Two AA cells lie side by side, 14.9 mm apart, and this piece joins the plus of one to the minus of the other; it carries up to 2.7 A, and 100,000 are needed a year. It stands against the wall of a plastic drawer, in slots 0.45 mm wide whose ends are 28.2 mm apart and which reach only 2.2 mm up from its lower edge, and must stay there without screws. From its lower edge, the cells' axes are 6.5 mm up. A rib 1.2 mm thick between the cells and a shoulder 1.6 mm wide in front of the plus end both rise to 3.3 mm. The opposite walls are 52 mm apart, with a like contact on each, and cells vary from 49.5 to 50.5 mm.

One strip has to be both conductor and spring, so it is stamped from 0.3 mm stainless spring steel and nickel plated for a sound contact. A tapered leaf is cut free in front of each cell, 5.2 mm wide at its root and 2.8 mm at its tip.

Unloaded, a leaf is to stand 1.5 mm off the strip; it is drawn pressed in by a cell. The strips leave 51.4 mm between them, so the shortest cell presses each leaf in by 0.55 mm and the longest by about 1.05 mm. At 3.8 N/mm that gives 2 to 4 N.

The strip is 28.6 mm wide over small barbs, 0.4 mm more than its slots, so it bites into the plastic and stays. Notches 2.2 mm wide let the rib and the shoulder through. The small round hole locates the strip in the die.

The part in build123d (millimetres):

```python
"""Bridge contact."""

import math
from build123d import *

HOLE = 4.2  # passes an M4 screw
K_FACTOR = 0.38
DRAWER_INNER = 26
CELL_PITCH = 14.9
CELL_LONG = 50.3
CELL_Z = 12.4
CONTACT_T, CONTACT_H, CONTACT_Z, CONTACT_MARGIN, CONTACT_BARB, CONTACT_NOTCH = 0.3, 14, 5.9, 6.85, 0.3, 2.2
LEAF_W, LEAF_TIP_W, LEAF_ROOT, LEAF_TIP, LEAF_GAP, LEAF_R = 5.2, 2.8, 11.7, 4, 1, 3
RIB_Z = CELL_Z - 3.2
TAG_AT, TAG_W, TAG_LONG, TAG_R = 4.2, 2.4, 3, 1.8  # solder tag of an end contact


def rounded(corners):
    """A polygon through corners (x, y) or (x, y, radius)."""
    with BuildSketch() as shape:
        Polygon(*[c[:2] for c in corners], align=None)
        for x, y, *radius in corners:
            if radius:
                fillet(shape.vertices().sort_by_distance((x, y, 0))[0], radius[0])
    return shape.sketch


def both_sides(corners):
    """Completes the +x half of an outline."""
    return corners + [(-x, *rest) for x, *rest in reversed(corners)]


def allowance(angle, thickness, radius=None):
    return math.radians(abs(angle)) * ((radius or thickness) + K_FACTOR * thickness)


def bend(start, end, angle, thickness, radius=None):
    """A bend that begins on the line from start to end and folds what lies to its left; positive is up."""
    start, end = Vector(start), Vector(end)
    along = (end - start).normalized()
    return dict(start=start, end=end, along=along, onward=Vector(-along.Y, along.X), angle=angle, radius=radius or thickness, width=allowance(angle, thickness, radius))


def bend_zone(b, margin=0):
    first, last = b["start"] - b["along"] * margin, b["end"] + b["along"] * margin
    return Face(Wire.make_polygon([first, last, last + b["onward"] * b["width"], first + b["onward"] * b["width"]]))


def folded(blank, thickness, bends):
    """The blank, folded bend by bend from its base outward."""
    flats = blank.cut(*[bend_zone(b, 0.2) for b in bends]).faces()
    flat_at = lambda point: min(range(len(flats)), key=lambda k: flats[k].distance_to(point))
    seats, elbows = {}, []
    for b in bends:
        middle = (b["start"] + b["end"]) / 2
        seat = seats.setdefault(flat_at(middle - b["onward"] * 0.1), Location())
        centre = b["start"] + Vector(0, 0, thickness + b["radius"] if b["angle"] > 0 else -b["radius"])
        turn = Location(centre) * Location((0, 0, 0), b["along"], b["angle"]) * Location(-centre)
        seats[flat_at(middle + b["onward"] * (b["width"] + 0.1))] = seat * turn * Location(-b["onward"] * b["width"])
        rise = Vector(0, 0, thickness)
        section = Face(Wire.make_polygon([b["start"], b["end"], b["end"] + rise, b["start"] + rise]))
        elbows.append(Solid.revolve(section, abs(b["angle"]), Axis(centre, b["along"] * math.copysign(1, b["angle"]))).moved(seat))
    with BuildPart() as sheet:
        add([Solid.extrude(flats[k], (0, 0, thickness)).moved(seat) for k, seat in seats.items()] + elbows)
    return sheet.part


def blank_of(outline, holes=(), windows=()):
    """A flat blank with grid holes (x, y) or (x, y, d) and windows."""
    with BuildSketch() as blank:
        add(rounded(outline))
        for d in {h[2] if len(h) > 2 else HOLE for h in holes}:
            with Locations(*[h[:2] for h in holes if (h[2] if len(h) > 2 else HOLE) == d]):
                Circle(d / 2, mode=Mode.SUBTRACT)
        for window in windows:
            add(rounded(window), mode=Mode.SUBTRACT)
    return blank.sketch


def leaf_angle(rise):
    return round(math.degrees(math.asin(rise / (LEAF_ROOT - LEAF_TIP - 0.1))), 1)


LEAF_ANGLE = leaf_angle(DRAWER_INNER - CELL_LONG / 2 - CONTACT_T)


def contact_flat(leaves, tag=False):
    """Outline, windows and bends of a contact with leaves at these places. Notches pass the drawer's shoulders and ribs; a solder tag is bent in beside the cell's bottom."""
    half = max(leaves) + CONTACT_MARGIN
    shank, neck, notch = half - CONTACT_BARB, RIB_Z - CONTACT_Z + 0.3, CONTACT_NOTCH / 2
    outline = both_sides([(shank, 0, 0.3), (shank, 0.6), (half, 1.6), (shank, 1.7), (shank, neck), (half, neck), (half, CONTACT_H, 0.5)])
    inner, outer, top, sill = LEAF_W / 2, LEAF_W / 2 + LEAF_GAP, LEAF_ROOT + 0.5, LEAF_TIP - LEAF_GAP
    window = both_sides([(notch, -0.5), (notch, sill), (outer, sill, 0.5), (outer, top, 0.4), (inner, top, 0.4), (inner, LEAF_ROOT - 0.5), (LEAF_TIP_W / 2, LEAF_TIP, 0.5)])
    windows = [[(x + u, *v) for u, *v in window] for x in leaves]
    bends = [bend((x + inner, LEAF_ROOT), (x - inner, LEAF_ROOT), LEAF_ANGLE, CONTACT_T, LEAF_R) for x in leaves]
    if tag:
        left, right, end = TAG_AT - TAG_W / 2, TAG_AT + TAG_W / 2, -allowance(90, CONTACT_T, TAG_R) - TAG_LONG
        outline += [(left, 0), (left, end, 0.5), (right, end, 0.5), (right, 0)]
        bends.append(bend((right, 0), (left, 0), 90, CONTACT_T, TAG_R))
    else:
        windows.append(both_sides([(notch, -0.5), (notch, neck, 0.4)]))
    return outline, windows, bends


BRIDGE_LEAVES = (-CELL_PITCH / 2, CELL_PITCH / 2)
CONTACT_PILOT = (-3.8, 1.5, 1.5)  # the die's pilot hole
leaves = BRIDGE_LEAVES
tag = False

outline, windows, bends = contact_flat(leaves, tag)
with BuildPart() as strip:
    add(folded(blank_of(outline, [CONTACT_PILOT], windows), CONTACT_T, bends))

result = strip.part
```
